Bellows cover the rails before and behind a grinder's carriage, but the carriage's own flanks are open to spray. This piece closes one flank. It is used on a level slide and on an upright one, both sides. Heights count from the rail seats.

- Carriage: 200 long, edge 119 from the centre line, top at +50. Two M4 threads in the edge, 120 apart, at +40.
- Bellows: flanges 242 wide against both carriage ends, legs down to -20.
- Level slide: a collar 103 from the centre line rises to -12.5 and keeps tray water out; the tray's floor is at -58.5.
- Upright slide: a fixed guard stands 124 from the centre line.
- No load but water with grinding sludge.
- 160 a year.

All this piece does is keep water off the slide, so a flat sheet is enough: 304, 1.5 mm thick, laser-cut and passivated. Nothing is bent, so one blank serves both sides of both slides.

It is 200 long, to close the flank between the bellows, and 70 high. Its upper edge is level with the carriage's top. Its lower edge hangs at -20, in line with the bellows' legs and 7.5 mm below the collar's rim, so drips fall into the tray and not behind the collar.

With the sheet on the carriage's edge, its outer face lies 120.5 mm from the centre line, inside the bellows' 121 and 3.5 mm from the guard. Two 4.5 mm holes match the carriage's threads. The corners are rounded to 2 mm.

The model, in FreeCAD:

```python
"""Side shield, drawn lying flat: x runs along the slide, y is the height over the rail seats, and z = 0 is the middle of the sheet."""

import FreeCAD as App
import Part
from FreeCAD import Vector

CLEAR = {3: 3.4, 4: 4.5, 5: 5.5, 6: 6.6, 8: 9, 12: 13.5}  # clearance holes
WET = 1.5
CARRIAGE_L, CARRIAGE_T = 200, 20
BLOCK_H = 30
CARRIAGE_TOP = BLOCK_H + CARRIAGE_T
BELLOWS_DROP = 20
EDGE_SCREWS = 120


def span(size, middle=0):
    return middle - size / 2, middle + size / 2


shield = Part.makeBox(CARRIAGE_L, BELLOWS_DROP + CARRIAGE_TOP, WET,
                      Vector(-CARRIAGE_L / 2, -BELLOWS_DROP, -WET / 2))
corners = [e for e in shield.Edges if abs(e.Length - WET) < 1e-6]
shield = shield.makeFillet(2, corners)

for x in span(EDGE_SCREWS):
    hole = Part.makeCylinder(CLEAR[4] / 2, 2 * WET, Vector(x, BLOCK_H + CARRIAGE_T / 2, -WET))
    shield = shield.cut(hole)

result = shield
Part.show(result)
```
